A steel band, 90 mm high, runs round a table frame. Please design its four outer corners, rounded to 30 mm outside to match the cover above.

Take the point where the two outer faces would meet as datum. At both left corners, the side rail starts 30 mm from it. The other face is a box-tube leg whose side stands 50 mm from the datum, with its edge rounded to 5 mm. At both right corners, the end rail stops 30 mm from the datum, and the side rail may be cut to suit you. All rails are 4 mm steel, and outer faces must be flush.

The corners take knocks. At the right, the side rail hangs on its two corners, and each must take half of a 500 N load on it. They stand indoors and are painted with the frame. We need 600 a year and would like one part number.

One piece can serve all four places if it suits the hardest one, the left corner beside the leg. So it is a quarter round with a straight leg on one side only.

The straight leg is 20.4 mm long. The tube's edge is rounded, so its surface 3 mm in from the face lies 0.4 mm beyond the tube's side, and the extra length closes that gap for the weld. The part is symmetrical about its mid-height, so turning it over gives the opposite hand. At the right corners the straight leg lies along the side rail, which then starts 50.4 mm from the datum.

It is S235 like the rails, so it welds and paints with them. A flat blank is cut by laser from 3 mm sheet and bent in a press brake with a radius tool. Rolls would leave its ends flat, and here the round runs right to one end. So the blank has a second straight leg of 20 mm there, which is sawn off after bending. The inside radius of 27 mm is nine times the thickness, which mild steel takes cold. At the right, 250 N at 50 mm twists the strip with 12.5 N·m, or 3 × 12,500 / (90 × 3²) = 46 MPa.

CAD program (CadQuery, mm):

```python
"""Band corner. A quarter round about z, with one straight leg along y that reaches the rounded corner of the frame's leg.

The origin is the round's centre at mid-height; the datum, where the outer faces would meet, lies at x = -30, y = -30.
"""

import math

import cadquery as cq

BAND_Z = 725
BAND_TOP = 815
CORNER_R = 30
CORNER_T = 3
CORNER_LEG = 20.4

inner_r = CORNER_R - CORNER_T
cos45 = math.sqrt(0.5)

corner = (
    cq.Workplane("XY")
    .moveTo(0, -CORNER_R)
    .threePointArc((-CORNER_R * cos45, -CORNER_R * cos45), (-CORNER_R, 0))
    .lineTo(-CORNER_R, CORNER_LEG)
    .lineTo(-inner_r, CORNER_LEG)
    .lineTo(-inner_r, 0)
    .threePointArc((-inner_r * cos45, -inner_r * cos45), (0, -inner_r))
    .close()
    .extrude((BAND_TOP - BAND_Z) / 2, both=True)
)

result = corner
```
